A painting robot's turret must not turn past its range. Please design the block on the turret that carries two rubber buffers and meets a fixed lug on the foot, from either side.

Datum: the middle of the lower edge of the turret's mounting face; x along the edge, y up, z outward. The face is 70 mm wide and 24 mm high, and the turret's flat underside runs back from the edge. In the face are two M8 threads at (±23, 13) and a 12 mm dowel at (0, 13) that stands out 16 mm.

Each buffer is 22 mm (z) × 28 mm (y), has one M4 screw in its middle, and centres on y = -9, z = 11. The lug's top is at y = -6. The foot leaves 14 mm free behind the face, down to y = -24.

At the drive's peak torque the lug pushes with 12.3 kN along x. Yearly need: 200.

The lug meets only the lower 17 mm of a buffer, from y = -23 to -6. The push acts 27.5 mm below the dowel, and tries to tip the block with 12.3 kN × 27.5 mm = 340 N m. Two M8 screws shouldn't carry that. A heel therefore reaches 13 mm back under the turret across the full 66 mm width, and bears against the underside. The dowel takes the push and the heel's reaction, 340 / 0.033 = 10.3 kN, at right angles to each other: 16 kN / 113 mm² = 142 MPa in shear.

The block is 46 mm high and 22 mm thick, which gives each buffer a full seat on its side. Each side has an M4 thread 9 mm deep. The dowel's hole is blind, 17 mm deep, so the front stays closed. The screw heads sit in 5 mm counterbores.

C45 is milled from flat bar, as the stepped shape is open to a cutter from the sides, then drilled, tapped and blackened.

CAD program (build123d, mm):

```python
"""Stop block."""

import math
from typing import NamedTuple
from build123d import *

PITCH = {3: 0.5, 4: 0.7, 5: 0.8, 6: 1, 8: 1.25, 10: 1.5, 12: 1.75, 16: 2}
TAP_DRILL = {3: 2.5, 4: 3.3, 5: 4.2, 6: 5, 8: 6.8, 10: 8.5, 12: 10.2, 16: 14}
CLEARANCE = {3: 3.4, 4: 4.5, 5: 5.5, 6: 6.6, 8: 9, 10: 11, 12: 13.5, 16: 17.5}
DRILL_POINT = 140


class Ring(NamedTuple):
    """A bearing or a lip seal."""
    bore: float
    outside: float
    width: float


class Reducer(NamedTuple):
    """A hollow cycloidal reducer and what is built round it. Heights run from its output face toward the motor."""
    ratio: float
    bore: float
    output: float
    case: float
    flange: float
    flange_from: float
    flange_to: float
    length: float
    case_bolts: tuple  # size, count, circle
    output_bolts: tuple
    sleeve: float
    gear_bolts: tuple
    teeth: int
    bearing: Ring
    tube_seal: Ring
    main_seal: Ring
    hub: float  # thickness of the hub that it drives
    dowel: tuple  # two of them clock the hub, and back up the output bolts
    washer: Ring  # ISO 7089, 300 HV, under each output bolt

    gear = property(lambda s: s.length + 11)  # the centre gear's near face
    ceiling = property(lambda s: s.gear + CENTRE_GEAR_WIDTH + 5)
    motor_face = property(lambda s: s.ceiling + 22)
    centres = property(lambda s: MODULE * (s.teeth + MOTOR_PINION_TEETH) / 2)
    chamber = property(lambda s: s.case - 12)
    tube_flange = property(lambda s: s.tube_seal.bore + 28)
    total = property(lambda s: s.ratio * s.teeth / MOTOR_PINION_TEETH)


MODULE = 1.5
MOTOR_PINION_TEETH = 24
CENTRE_GEAR_WIDTH = 18
LARGE = Reducer(34.86, 100, 260, 284, 347, 60, 88, 102, (12, 12, 316), (16, 9, 180), 104, (6, 6, 88), 117,
                Ring(70, 90, 10), Ring(60, 75, 8), Ring(284, 310, 13), 20, (12, 32), Ring(17, 30, 3))  # RV-200C
STOP_BLOCK = (66, 46, 22)
STOP_SCREWS = (46, 13)
STOP_HEEL = 13  # it reaches under the turret, and keeps the block from tipping
BUFFER = (22, 28, 12)


def frame(origin, z, x):
    return Plane(origin=origin, x_dir=x, z_dir=z)


def above(plane, z, x=0, y=0):
    """A parallel plane at that point of a frame."""
    return frame(plane.from_local_coords((x, y, z)), plane.z_dir, plane.x_dir)


def below(plane, z, x=0, y=0):
    """The same, looking the other way."""
    return frame(plane.from_local_coords((x, y, z)), -plane.z_dir, plane.x_dir)


X = Vector(1, 0, 0)
Z = Vector(0, 0, 1)


class Holes(NamedTuple):
    """Like holes, drilled into a plane whose normal points out of the metal."""
    plane: Plane
    points: list
    d: float  # the drill
    depth: float
    through: bool = False
    tap: float = 0
    thread: float = 0
    pitch: float = 0
    counterbore: tuple = ()  # diameter, depth, height cleared above the plane
    reamed: bool = False
    point: float = DRILL_POINT

    def places(self, lift=0.0):
        return [self.plane.location * Pos(x, y, lift) for x, y in self.points]

    def cutters(self):
        r, point = self.d / 2, 0 if self.through else self.d / 2 / math.tan(math.radians(self.point / 2))
        mouth = max(self.tap, self.d) / 2
        side = [(0, 0.5), (mouth, 0.5)]
        if self.counterbore:
            d, depth, over = self.counterbore
            side = [(0, over), (d / 2, over), (d / 2, -depth), (mouth, -depth)]
        if self.tap and not self.through:
            side += [(mouth, -self.thread), (r, -self.thread)]
        side += [(mouth if self.through else r, -self.depth), (0, -self.depth - point)]
        tool = turned(side)
        return [place * tool for place in self.places()]


def tapped(plane, points, size, thread, pitch=None, through=False):
    pitch = pitch or PITCH[size]
    drill = TAP_DRILL[size] if pitch == PITCH[size] else size - pitch
    return Holes(plane, points, drill, thread if through else thread + 2.5 * pitch, through, size, thread, pitch)


def clear(plane, points, size, depth, counterbore=()):
    return Holes(plane, points, CLEARANCE[size], depth, True, counterbore=counterbore)


def machine(*features):
    """Takes machined features out of the part being built."""
    for feature in features:
        add(feature.cutters(), mode=Mode.SUBTRACT, clean=False)


def chamfered(profile):
    """(r, z) corners of a profile; a third number breaks that corner by so much."""
    points = []
    for before, corner, after in zip([profile[-1], *profile], profile, [*profile[1:], profile[0]]):
        here = Vector(*corner[:2])
        if len(corner) == 2:
            points.append(corner)
        else:
            points += [tuple(here + (Vector(*other[:2]) - here).normalized() * corner[2])[:2] for other in (before, after)]
    return points


def section(profile):
    """The half section of a round piece, in the XZ plane."""
    return Face(Wire.make_polygon([(r, 0, z) for r, z in chamfered(profile)]))


def turned(profile):
    return Solid.revolve(section(profile), 360, Axis.Z)


STOP_POINTS = [(side * STOP_SCREWS[0] / 2, STOP_SCREWS[1]) for side in (-1, 1)]
stop_dowel_hole = lambda plane: Holes(plane, [(0, 0)], LARGE.dowel[0], LARGE.dowel[1] / 2 + 1, reamed=True)
BUFFER_FACES = [frame((side * STOP_BLOCK[0] / 2, (BUFFER[1] - STOP_BLOCK[1]) / 2, STOP_BLOCK[2] / 2), X * side, Z) for side in (-1, 1)]
STOP_BLOCK_HOLES = [clear(above(Plane.XY, STOP_BLOCK[2]), STOP_POINTS, 8, STOP_BLOCK[2], (14, 5, 0.5))]
STOP_BLOCK_TAPS = [tapped(face, [(0, 0)], 4, 9) for face in BUFFER_FACES]
STOP_BLOCK_DOWEL = stop_dowel_hole(below(Plane.XY, 0, 0, STOP_SCREWS[1]))


def point(place, *xyz):
    return (place * Pos(*xyz)).position


with BuildPart() as part:
    Box(*STOP_BLOCK, align=(Align.CENTER, Align.CENTER, Align.MIN))
    Box(STOP_BLOCK[0], STOP_BLOCK[1] / 2, STOP_HEEL, align=(Align.CENTER, Align.MAX, Align.MAX))
    machine(*STOP_BLOCK_HOLES, *STOP_BLOCK_TAPS, STOP_BLOCK_DOWEL)

result = part.part
```
